At each end of a pneumatic housing a cover is bolted on metal to metal, and one seal must keep four air spaces apart from each other and from outside, at up to 10 bar. They are two 18 mm bores, opened to 19 mm at their mouths, at x = ±14.25, y = 16 and two 3 mm passages at x = ±25.5, y = 28.4, with y from the housing's base. The cover's recess is 1.2 mm deep and starts at the 17.9 mm spigots that enter the bores; its outer wall is 23 mm across round each bore. In one of the covers a 2.5 mm channel joins each passage to its nearer bore and runs under the seal. The air is dry, the temperature 5 to 60 °C, and 60,000 are needed a year.

One moulded NBR piece does all four spaces, so no ring can be left out or swapped, and the same piece fits both covers. Where the channel runs under the bead, the two spaces are meant to be joined, so the missing support there does no harm.

The bead is 1.5 mm square with 0.5 mm corner radii. The 1.2 mm recess squeezes it by 20%. Round a bore its 2.0 mm² lies in 2.55 × 1.2 = 3.1 mm² of room, so the rubber can spread and the cover still closes on metal.

The rings are 19.4 mm inside and clear the spigots and the bores' mouths. A loop with an opening 3.2 mm wide runs from each ring round its passage, and a straight link ties the rings together. The mould parts at mid height, which keeps flash off both sealing faces.

CAD program (OpenSCAD, mm):

```openscad
/* Cover gasket. At its free height, about its parting plane. */

$fn = 96;
eps = 0.01;

SIDES = [1, -1];
BORE_Y = 16;
BORE_PITCH = 28.5;
BORES = [for (side = SIDES) [side * BORE_PITCH / 2, BORE_Y]];
PORT_X = 25.5;
PORT_Y = 28.4;
PORTS = [for (side = SIDES) [side * PORT_X, PORT_Y]];
BEAD = 1.5;
BEAD_EDGE = 0.5;
GASKET_BORE_D = 19.4;
GASKET_EYE_W = 3.2;

// Centre lines of the bead
RING_R = (GASKET_BORE_D + BEAD) / 2;
EYE_R = (GASKET_EYE_W + BEAD) / 2;

module bead_section() {
    offset(r = BEAD_EDGE, $fn = 24)
        square(BEAD - 2 * BEAD_EDGE, center = true);
}

// Round a bore.
module ring() {
    rotate_extrude()
        translate([RING_R, 0])
            bead_section();
}

// Round a passage, with two legs that end inside the bore's ring.
module eye(bore, port) {
    run = port - bore;
    leg = norm(run) - sqrt(pow(RING_R, 2) - pow(EYE_R, 2));

    translate(port)
        rotate(atan2(run[1], run[0]) - 90) {
            rotate_extrude(angle = 180)
                translate([EYE_R, 0])
                    bead_section();
            for (side = SIDES)
                translate([side * EYE_R, eps, 0])
                    rotate([90, 0, 0])
                        linear_extrude(leg + eps)
                            bead_section();
        }
}

// A link between the rings.
module link() {
    translate([0, BORE_Y, 0])
        rotate([90, 0, 90])
            linear_extrude(BORE_PITCH - 2 * RING_R, center = true)
                bead_section();
}

module gasket() {
    union() {
        for (i = [0 : len(BORES) - 1]) {
            translate(BORES[i])
                ring();
            eye(BORES[i], PORTS[i]);
        }
        link();
    }
}

gasket();
```
